- Datum: the cuvette pocket's axis, at the pedestal's top face. X across the light beam, Y along it, Z up.
- This part spaces a pocket block up to Z 8.5, forms the pocket's floor and anchors a spring strip.
- Pedestal: a groove 6.5 wide and 2 deep runs along Y at X 0 and must set the direction; a like groove crosses it at Y 3. M3 screws come up at (0, −5) and (0, 11), ending at Z 5.
- Block: covers X ±10, Y −12 to 17, with a 12.7 mm square pocket. It has M3 threads 8 deep at (±6.25, 11.5) and 2.03 mm holes 3.5 deep at (±7, −9.5).
- Strip: 6 wide, 0.38 thick, lying against a face at X −7.4, Y 0, with a 2.9 mm hole at Z 4. It rises past the top. Its 5 mm screw head, 2.1 high, stays inside X −10.
- Loads: 10 N sideways at Z 43.5; 2.1 N on the strip at Z 25.
- Spilt water and ethanol must leave the pocket.
- Quantity: 500 yearly.

Direction matters most here, so two keys are milled on the underside, 6.42 wide for the 6.5 groove. Spread over 22 mm, their 0.08 mm of play allows 0.21° of turn. The M3 threads start at the keys' faces, so the screws grip 6.5 mm and the drilled points still stop 1 mm short of the top face.

On top, two 2 × 6 dowels are pressed into reamed holes and stand 3 mm proud to place the block. Cap screws reach it through 3 mm lands, their heads sunk in 6 mm bores.

The strip lies in a notch 6.15 wide, which stops it turning. The notch runs the full height, so a cutter passes straight through. A 3.4 mm drain at (2, 3) opens over the crossing of the grooves.

The material is 6061-T6, milled in three set-ups and black anodised against reflections. The lower right edge has a 3.5 × 2.5 rebate.

The model, in CadQuery:

```python
"""Foot."""

from math import radians, tan
import cadquery as cq

BASE_W = 30
GROOVE_W = 6.5
BASE_SCREW_PITCH = 16
BLOCK_W = 20
FRONT = 12
BACK = 17
BLOCK_R = 0.5
FOOT_H, REBATE_W, REBATE_H = 8.5, 3.5, 2.5
KEY_W, KEY_L, KEY_H = GROOVE_W - 0.08, 6, 1.5  # two keys in the pedestal's groove line the foot up with the beam
DRAIN_D, DRAIN_X = 3.4, 2  # from the pocket's floor into the pedestal's open groove
NOTCH_W, NOTCH_X, NOTCH_SCREW_Z = 6.15, -7.4, 4  # keys the leaf's tail
BLOCK_SCREW_X, BLOCK_SCREW_Y, FOOT_SEAT = 6.25, 11.5, 5.5  # two cap screws up into the block
DOWEL_D = 2
DOWEL_X = 7
DOWEL_Y = -9.5
DOWEL_CORE = 1.8
DOWEL_DEPTH = 3.5
CAP_D = 3
CAP_CLEAR, CAP_BORE, CAP_CORE = 3.4, 6, 2.5
PAN_D = 2.5
PAN_CORE = 2.05
FOOT_TAP = 7.5
LEAF_TAP = 6.5
RUN_OUT, DRILL_POINT = 1, 140  # drilled on past the tap or reamer
POCKET_Y = FRONT - BASE_W / 2
BASE_HOLES = [(0, side * BASE_SCREW_PITCH / 2) for side in (-1, 1)]
FOOT_HOLES = [(x, y - POCKET_Y) for x, y in BASE_HOLES]
BLOCK_HOLES = [(side * BLOCK_SCREW_X, BLOCK_SCREW_Y) for side in (-1, 1)]
DOWEL_HOLES = [(side * DOWEL_X, DOWEL_Y) for side in (-1, 1)]
DRAIN_HOLE = (DRAIN_X, -POCKET_Y)


def blind_hole(d, core, depth):
    """A tapped or reamed hole from z = 0 upward, with the drilled run-out and point beyond it."""
    end = depth + RUN_OUT
    tip = end + core / 2 / tan(radians(DRILL_POINT / 2))
    return (
        cq.Workplane("XZ")
        .polyline([(0, 0), (d / 2, 0), (d / 2, depth), (core / 2, depth), (core / 2, end), (0, tip)])
        .close()
        .revolve(360, (0, 0, 0), (0, 1, 0))
    )


thread, leaf_thread = blind_hole(CAP_D, CAP_CORE, FOOT_TAP), blind_hole(PAN_D, PAN_CORE, LEAF_TAP)
dowel_hole = blind_hole(DOWEL_D, DOWEL_CORE, DOWEL_DEPTH).rotate((0, 0, 0), (1, 0, 0), 180)

foot = (
    cq.Workplane("XY")
    .box(BLOCK_W, FRONT + BACK, FOOT_H, centered=(True, True, False))
    .edges("|Z")
    .fillet(BLOCK_R)
    .translate((0, (BACK - FRONT) / 2, 0))
)
rebate = (
    cq.Workplane("XY")
    .box(REBATE_W, FRONT + BACK, REBATE_H, centered=(True, True, False))
    .translate(((BLOCK_W - REBATE_W) / 2, (BACK - FRONT) / 2, 0))
)
notch = (
    cq.Workplane("XY")
    .box(BLOCK_W / 2, NOTCH_W, FOOT_H, centered=(True, True, False))
    .translate((NOTCH_X - BLOCK_W / 4, 0, 0))
)
foot = foot.cut(rebate).cut(notch)

foot = (
    foot.cut(cq.Workplane("XY").pushPoints(BLOCK_HOLES).circle(CAP_CLEAR / 2).extrude(FOOT_H))
    .cut(cq.Workplane("XY").pushPoints(BLOCK_HOLES).circle(CAP_BORE / 2).extrude(FOOT_SEAT))
    .cut(cq.Workplane("XY").pushPoints([DRAIN_HOLE]).circle(DRAIN_D / 2).extrude(FOOT_H))
    .union(cq.Workplane("XY").pushPoints(FOOT_HOLES).rect(KEY_W, KEY_L).extrude(-KEY_H))
)

for x, y in FOOT_HOLES:
    foot = foot.cut(thread.translate((x, y, -KEY_H)))
for x, y in DOWEL_HOLES:
    foot = foot.cut(dowel_hole.translate((x, y, FOOT_H)))
foot = foot.cut(leaf_thread.rotate((0, 0, 0), (0, 1, 0), 90).translate((NOTCH_X, 0, NOTCH_SCREW_Z)))

result = foot
```
